- Carries a robot's electronics, some 3 kg with leads, as one unit that lifts out upward through a 600 x 392 mm opening.
- Datum: middle of the robot, z = 0 on two cross members. These are 25 mm wide, x ±165 to ±190, with M5 threads at x ±176, y ±140, and at (-176, 18) and (176, -18).
- Side walls at y ±178; gearboxes below reach z -27.
- Motor driver at (-70, 103) and power box at (-70, -103): M4 at ±88 x ±36 mm. The driver sheds its heat downward.
- Computer at (108, 98): M4 from below, 100 mm square.
- M4 pairs along y: (40, -100) 40 apart, (75, -100) 56, (114, -100) 56, (146, -100) 76. Along x: (75, -155) 56.
- Motor leads rise between the boxes; rubber trim for 2 mm sheet guards them from the edge, and covers 4 mm of the sheet round their opening.
- Dry, shaken by paving; 60 a year.

Many fixing points on one level call for a flat laser-cut plate. 5052-H32 of 2 mm takes clinch nuts and spreads the driver's heat to the cross members, so the sheet stays whole under the driver. There are windows under the power box and the computer.

The plate is 380 x 352 mm, which leaves 2 mm to each side wall and passes the opening. Between the cross members it spans 330 mm. Both long edges therefore fold down as 15 mm lips, 322 mm long, which fit between the members and stay above the gearboxes.

A central opening of 200 x 72 mm with 20 mm corners lets the motor leads up between the boxes. Eighteen holes take clinch nuts M4, so the boxes and switchgear are screwed on from above with no loose nuts. The computer's four screws come from below. The six mounting holes are 6.5 mm wide, to take up the welded frame's error.

The model, in build123d:

```python
"""Tray; z = 0 is its upper face, 2 mm above the cross members' top."""

from math import radians, tan
from build123d import *

T_BODY = 2
CLEAR = {3: 3.4, 4: 4.5, 5: 5.5, 6: 6.6, 8: 9, 10: 11}  # clearance holes
CLINCH = {4: (5.4, 7.9, 2), 5: (6.4, 8.7, 2), 6: (8.7, 11, 4)}  # hole, body, height
CROSS_SIZE = 25
TRAY_X = 190
TRAY_Y = 176
TRAY_LIP = 15
TRAY_SCREW_X, TRAY_SCREW_Y = 176, (-140, 140, 18)  # the third holds a cable clip
TRAY_SCREWS = [(s * TRAY_SCREW_X, -s * y) for y in TRAY_SCREW_Y for s in (-1, 1)]
AISLE_X, AISLE = -10, (200, 72, 20)  # opening for the motors' leads: length, width, corner
BOX_X = -70
BOX_Y = 103
BOX_SCREWS = [(x, y) for x in (-88, 88) for y in (-36, 36)]
COMPUTER_AT = (108, 98)
VESA = 100
TRAY_WINDOWS = [((BOX_X, -BOX_Y), (130, 80)), (COMPUTER_AT, (84, 84))]  # under the power box and the computer
CONTACTOR_AT = (75, -100)
CONTACTOR_PITCH = 56
FUSE_AT = (146, -100)
FUSE_PITCH = 76
CHARGE_FUSE_AT = (114, -100)
CHARGE_FUSE_PITCH = 56
PRECHARGE_FUSE_AT = (75, -155)  # the same holder, across the tray beside the contactor
MINUS_AT = (40, -100)
MINUS_PITCH = 40


def folded(face, at, heading, angle):
    """The plane of a flange that leaves `face` at `at` toward `heading`: x along the fold, y away from it."""
    return Plane(face.location * Pos(*at) * Rot(Z=heading - 90) * Rot(X=-angle))


def flange(face, at, heading, width, angle, outline, t, corner=0, relief=2, inside=None):
    """Edge flange with bend reliefs. Sizes go to the sharp corner of `face`, behind which the metal lies; a positive
    angle folds away from the viewer. outline: a depth, or the flange's corners. Returns the flange's plane."""
    edge, leaf = folded(face, at, heading, 0), folded(face, at, heading, angle)
    radius = (inside or t) + t if angle > 0 else -(inside or t)
    setback = radius * tan(radians(angle / 2))
    with BuildSketch(edge) as room:
        with Locations((0, -setback)):
            Rectangle(width, setback + 5, align=(Align.CENTER, Align.MIN))
        with Locations(*[(s * (width + relief) / 2, -setback - t) for s in (-1, 1)]):
            Rectangle(relief, setback + t + 5, align=(Align.CENTER, Align.MIN))
    extrude(room.sketch, -t, mode=Mode.SUBTRACT)
    with BuildSketch(folded(edge, (0, -setback), 90, -90)) as section:
        Rectangle(width, t, align=(Align.CENTER, Align.MAX))
    revolve(section.sketch, Axis(edge.from_local_coords((0, -setback, -radius)), edge.x_dir * (-1 if angle > 0 else 1)), abs(angle))
    with BuildSketch(leaf) as shape:
        if isinstance(outline, list):
            Polygon(*outline, align=None)
        else:
            Rectangle(width, outline, align=(Align.CENTER, Align.MIN))
        if corner:
            fillet([v for v in shape.vertices() if v.Y > setback + 2 * corner], corner)
        with Locations((0, setback)):
            Rectangle(4 * width, 2 * setback + 1, align=(Align.CENTER, Align.MAX), mode=Mode.SUBTRACT)
    extrude(shape.sketch, -t, dir=leaf.z_dir)
    return leaf


BOX_NUTS = [(BOX_X + x, s * BOX_Y + y) for s in (1, -1) for x, y in BOX_SCREWS]
COMPUTER_SCREWS = [(COMPUTER_AT[0] + x * VESA / 2, COMPUTER_AT[1] + y * VESA / 2) for x in (-1, 1) for y in (-1, 1)]
SWITCHGEAR = ((CONTACTOR_AT, CONTACTOR_PITCH), (FUSE_AT, FUSE_PITCH), (CHARGE_FUSE_AT, CHARGE_FUSE_PITCH), (MINUS_AT, MINUS_PITCH))
SWITCHGEAR_NUTS = [*[(x, y + s * pitch / 2) for (x, y), pitch in SWITCHGEAR for s in (-1, 1)],
                   *[(PRECHARGE_FUSE_AT[0] + s * CHARGE_FUSE_PITCH / 2, PRECHARGE_FUSE_AT[1]) for s in (-1, 1)]]

with BuildPart() as tray:
    with BuildSketch() as blank:
        RectangleRounded(2 * TRAY_X, 2 * TRAY_Y, 4)
        with Locations((AISLE_X, 0)):
            RectangleRounded(*AISLE, mode=Mode.SUBTRACT)
        for middle, size in TRAY_WINDOWS:
            with Locations(middle):
                RectangleRounded(*size, 10, mode=Mode.SUBTRACT)
        for points, d in ((TRAY_SCREWS, CLEAR[5] + 1), (BOX_NUTS + SWITCHGEAR_NUTS, CLINCH[4][0]), (COMPUTER_SCREWS, CLEAR[4])):
            with Locations(*points):
                Circle(d / 2, mode=Mode.SUBTRACT)
    extrude(amount=-T_BODY)
    for s in (-1, 1):
        flange(Plane.XY, (0, s * TRAY_Y), s * 90, 2 * (TRAY_X - CROSS_SIZE - 4), 90, TRAY_LIP, T_BODY, 3)

result = tray.part
```
